Hollow shaft for a 6,000 rpm milling spindle; stiffness at the nose matters most. Datum: nose face, plus to the tail.

- Holder: 7:24 taper, 44.45 at 0, 65.4 long.
- Two keys, 15.9 wide, seated at 6, M5 screws at radius 30.
- Cap, bore 75.4 at its narrowest, round the nose from 12 to 31.5.
- Clamped rings, bore 60, from 32 to 296, bearings at 42–98 and 230–286; M60 × 2 nut to 312.
- Pulley and collar centre on 50 from 316 to 394; collar thread M48 × 1.5 to 409.
- Inside: claws shut in a 28 bore from 92 and swing out to 34 ahead of it. A spring seat rests at 133.7, with 35.5 disc springs behind. A 40 guide slides behind 379.7 and stops there.

Loads: 3 kN sideways at 0, 1.5 kN at 344, 70 N m, springs 9.1 kN, release 16 kN. 600 a year.

The taper and claw bore see wear at every tool change, while the body should stay tough. So it is 20MnCr5, turned, deep-drilled, case-hardened and ground, with the threads left soft.

The spring bore is 37 mm, 0.75 mm clear of the discs all round, and leaves an 11.5 mm wall under the rear 60 mm journal. Taken as a 60/37 tube on its two bearing pairs, the shaft bends about 11 µm at the nose under 3 kN.

The nose is 75 mm, 0.2 mm clear of the cap at its narrowest, and forms the shoulder for the clamped rings. Between the bearing seats the shaft drops to 59 mm, so long parts slide on easily. Ahead of the 28 mm bore a 45° ramp opens into a 35 mm relief for the claws. The guide's 40 mm bore ends in a step at 379.7, which is its stop.

One slot across the face seats both keys. Ten M5 holes between them take balancing screws.

CAD program (build123d, mm):

```python
"""Shaft."""

import math
from build123d import *

EDGE, LEAD = 0.5, 1  # broken edge, lead-in chamfer
CORE = {4: 3.3, 5: 4.2, 6: 5, 8: 6.8}  # tap drills
RUN_OUT = 3  # a tap drill goes this far past the thread
SCREW = 5
SCREW_TAPPED = 11
GAUGE_D, TAPER = 44.45, 7 / 24
DRIVE_KEY_W = 15.9
JOURNAL_D = 60
BEARING_W = 18
SPACER_L = 20
PAIR_L = 2 * BEARING_W + SPACER_L
RING_L = 10
NOSE_D = 75
FLANGE_D = 165
HOUSING_END_Z = 296
SHOULDER_Z = 32
FRONT_PAIR_Z = SHOULDER_Z + RING_L
REAR_PAIR_Z = HOUSING_END_Z - RING_L - PAIR_L
LONG_SPACER_Z = FRONT_PAIR_Z + PAIR_L
NOSE_CIRCLE, NOSE_BALANCE, NOSE_BALANCE_DEPTH = 60, 5, 10
KEY_ANGLES = (0, 180)
NOSE_BALANCE_ANGLES = [a for a in range(0, 360, 30) if a not in KEY_ANGLES]
DRIVE_SLOT_W = DRIVE_KEY_W + 0.02
DRIVE_SLOT_H = 6
PULLEY_SEAT_Z = 316
PULLEY_SEAT_D = 50
TAIL_D = 48
PILOT_END_Z = 394
SHAFT_END_Z = 409
STACK_L = 237.5  # with no tool; 259.2 free
SHIM_L = 4  # chosen from 2 to 10 to set the pull, 0.3 kN a millimetre; stroke and knock-out stay as they are
STROKE = 6.5
BAR_NUT_L = 14.8
SPRING_ROOM_D = 37
GUIDE_D = 40
GUIDE_L = 15
GUIDE_LAND = 8
SEAT_FLANGE = 4
BAR_NUT_Z = SHAFT_END_Z - BAR_NUT_L
STACK_Z = BAR_NUT_Z - GUIDE_L - STACK_L
SHIM_Z = STACK_Z - SHIM_L
SPRING_SEAT_Z = SHIM_Z - SEAT_FLANGE
GUIDE_STOP_Z = BAR_NUT_Z - GUIDE_LAND - STROKE
THROAT_D, CLOSING_D, CLOSING_Z, RELIEF_D, RELIEF_Z = 25, 28, 92, 35, 76  # in the shaft


def taper_z(d):
    return (GAUGE_D - d) / TAPER


def plain(d, start, end, edge=EDGE):
    return [(d, start, edge), (d, end, edge)]


def chamfered(points):
    """A closed contour with its chamfers cut."""
    result = []
    for k, (d, z, *edge) in enumerate(points):
        for d1, z1, *_ in (points[k - 1], points[(k + 1) % len(points)]) if edge else ():
            share = edge[0] / math.hypot((d1 - d) / 2, z1 - z)
            result.append((d + (d1 - d) * share, z + (z1 - z) * share))
        if not edge:
            result.append((d, z))
    return result


def half_section(outside, inside, grooves=(), recesses=()):
    """The sketch that a turned piece is revolved from; grooves open outward, recesses inward."""
    with BuildSketch(Plane.XZ) as sketch:
        Polygon(*[(d / 2, z) for d, z in chamfered(inside[::-1] + outside)], align=None)
        for rim, cuts in ((FLANGE_D, grooves), (0, recesses)):
            for d, start, end in cuts:
                with Locations(((d + rim) / 4, (start + end) / 2)):
                    Rectangle(abs(rim - d) / 2, end - start, mode=Mode.SUBTRACT)
    return sketch.sketch


def front(circle, z, angles):
    """Places on a face that looks toward the nose."""
    return [Rot(0, 0, a) * Pos(circle / 2, 0, z) * Rot(180, 0, 0) for a in angles]


def tapped(places, d, depth, core=None):
    with Locations(*places):
        Hole(d / 2, depth)
        Hole((core or CORE[d]) / 2, depth + RUN_OUT)


WAIST_D = JOURNAL_D - 1  # between the journals
NUT_RELIEF, JOURNAL_LEAD = (JOURNAL_D - 3, HOUSING_END_Z - 3.5, HOUSING_END_Z - 0.5), 1.5  # its front wall leads the bearings on
FRONT_JOURNAL = [(JOURNAL_D, SHOULDER_Z), (JOURNAL_D, LONG_SPACER_Z + 10)]
REAR_JOURNAL = [(JOURNAL_D, REAR_PAIR_Z - 10), (JOURNAL_D, NUT_RELIEF[1] - JOURNAL_LEAD)]
PULLEY_SEAT = [(PULLEY_SEAT_D, PULLEY_SEAT_Z), (PULLEY_SEAT_D, PILOT_END_Z, EDGE)]
SHAFT_OUT = [
    *plain(NOSE_D, 0, SHOULDER_Z, 0.8), *FRONT_JOURNAL, (WAIST_D, LONG_SPACER_Z + 12), (WAIST_D, REAR_PAIR_Z - 12), *REAR_JOURNAL,
    *[(NUT_RELIEF[0], z) for z in NUT_RELIEF[1:]], (JOURNAL_D, NUT_RELIEF[2]), (JOURNAL_D, PULLEY_SEAT_Z, 1.3),
    *PULLEY_SEAT, (TAIL_D, PILOT_END_Z), (TAIL_D, SHAFT_END_Z, LEAD)]
SHAFT_IN = [
    (GAUGE_D, 0), (THROAT_D, taper_z(THROAT_D)), (THROAT_D, RELIEF_Z), (RELIEF_D, RELIEF_Z),
    (RELIEF_D, CLOSING_Z - (RELIEF_D - CLOSING_D) / 2), (CLOSING_D, CLOSING_Z), (CLOSING_D, SPRING_SEAT_Z),
    (SPRING_ROOM_D, SPRING_SEAT_Z), (SPRING_ROOM_D, GUIDE_STOP_Z, 0.3), (GUIDE_D, GUIDE_STOP_Z), (GUIDE_D, SHAFT_END_Z, EDGE)]
SHAFT_RELIEFS = [(JOURNAL_D - 1, SHOULDER_Z, SHOULDER_Z + 3), (PULLEY_SEAT_D - 1, PULLEY_SEAT_Z, PULLEY_SEAT_Z + 3),
                 (TAIL_D - 2.3, PILOT_END_Z, PILOT_END_Z + 3)]

with BuildPart() as shaft:
    revolve(half_section(SHAFT_OUT, SHAFT_IN, SHAFT_RELIEFS), Axis.Z)
    Box(2 * NOSE_D, DRIVE_SLOT_W, 2 * DRIVE_SLOT_H, mode=Mode.SUBTRACT)
    tapped(front(NOSE_CIRCLE, DRIVE_SLOT_H, KEY_ANGLES), SCREW, SCREW_TAPPED)
    tapped(front(NOSE_CIRCLE, 0, NOSE_BALANCE_ANGLES), NOSE_BALANCE, NOSE_BALANCE_DEPTH)

result = shaft.part
```
